At each end of a four-pole alternator rotor turning at 1,500 rpm, the ends of 16 aluminium damper bars must be joined electrically into a cage; two per rotor, 800 a year. About the rotor's axis, the 5 mm bars lie on a radius of 86 mm, at 6 and 18 degrees either side of each pole's centre, and the core's pole shoes are 110 mm wide and reach from flat undersides at 73 mm, where the coils end, out to 94 mm with faces of 88 mm radius, inside a stator bored 190 mm. The field coils are wound over core and joining piece together, with an opening 62 mm wide that extends 3 mm past the core's end and has 3 mm corner radii, and at the drive end the core must seat directly on a shaft shoulder 65 mm in diameter.

The bars only damp the rotor's swings if current can flow from one to the next, so the joining piece needs conductivity more than strength. It is laser-cut from 2.66 mm aluminium 1350, fits the 3 mm under the coils, and is welded to the bars.

Its outline follows the core's four poles and shoes. It thus reaches all the bars, leaves the gaps between poles free for the coils, and stays at least 1 mm from the stator's bore. The 16 holes are 5.2 mm for the 5 mm bars.

The pole bodies are 58 mm wide, 2 mm less per side than the coil's opening. At the full 62 mm their corners would cut into the 3 mm radius of the windings.

The 66 mm bore passes over the 65 mm shoulder, so the core seats on steel and not on soft aluminium. The rim runs at 157 x 0.094 = 14.8 m/s, which loads the plate very little.

CAD program (FreeCAD, mm):

```python
"""Damper plate. Joins the bars' ends into a cage; the coils are wound over it."""

import math
import FreeCAD as App
import Part
from FreeCAD import Vector

X = Vector(1, 0, 0)
PANEL_T = 2.66
CORE_TIGHT = 0.05
HUB_TIGHT = 0.07
STATOR_BORE = 190
AIR_GAP = 1
POLES = 4
POLE_W = 62
SHOE_W = 110
SHOE_UNDER = 73
SHOE_R = 88  # the air gap widens toward the pole's tips, which rounds the field to a sine
DAMPER_D, DAMPER_R, DAMPER_PITCH, DAMPER_BARS = 5, 86, 12, 4  # degrees apart, bars of a pole
DAMPER_ANGLES = [pole * 360 / POLES + (k - (DAMPER_BARS - 1) / 2) * DAMPER_PITCH for pole in range(POLES) for k in range(DAMPER_BARS)]
HUB_SEAT, CORE_SEAT, EXCITER_SEAT, CARRIER_SEAT = 55, 60, 45, 40
BEARING_BORE = 30
SHAFT_DS = (HUB_SEAT + HUB_TIGHT, CORE_SEAT + 5, CORE_SEAT + CORE_TIGHT, EXCITER_SEAT + 7, EXCITER_SEAT + CORE_TIGHT, CARRIER_SEAT + HUB_TIGHT, BEARING_BORE + 8, BEARING_BORE + 0.01)


def polar(radius, angle):
    return radius * math.cos(math.radians(angle)), radius * math.sin(math.radians(angle))


def disc(d, y=0, z=0):
    return Part.Face(Part.Wire(Part.makeCircle(d / 2, Vector(0, y, z), X)))


def rotor_section(pole_w, bore):
    """Four poles with their shoes and the holes of the damper bars."""
    r = STATOR_BORE / 2 - AIR_GAP
    w, s = pole_w / 2, SHOE_W / 2
    tip = r - SHOE_R + math.sqrt(SHOE_R**2 - s**2)
    outline = [(w, -w), (SHOE_UNDER, -w), (SHOE_UNDER, -s), (tip, -s), (r, 0),
               (tip, s), (SHOE_UNDER, s), (SHOE_UNDER, w), (w, w)]
    edges = []
    for pole in range(POLES):
        turn = App.Rotation(X, pole * 360 / POLES)
        p = [turn.multVec(Vector(0, y, z)) for y, z in outline]
        edges += Part.makePolygon(p[:4]).Edges
        edges.append(Part.Arc(p[3], p[4], p[5]).toShape())
        edges += Part.makePolygon(p[5:]).Edges
    holes = [disc(DAMPER_D + 0.2, *polar(DAMPER_R, angle)) for angle in DAMPER_ANGLES]
    return Part.Face(Part.Wire(edges)).cut([disc(bore)] + holes)


section = rotor_section(POLE_W - 4, SHAFT_DS[1] + 1)
section.translate(Vector(-PANEL_T / 2, 0, 0))

result = section.extrude(Vector(PANEL_T, 0, 0))
Part.show(result)
```
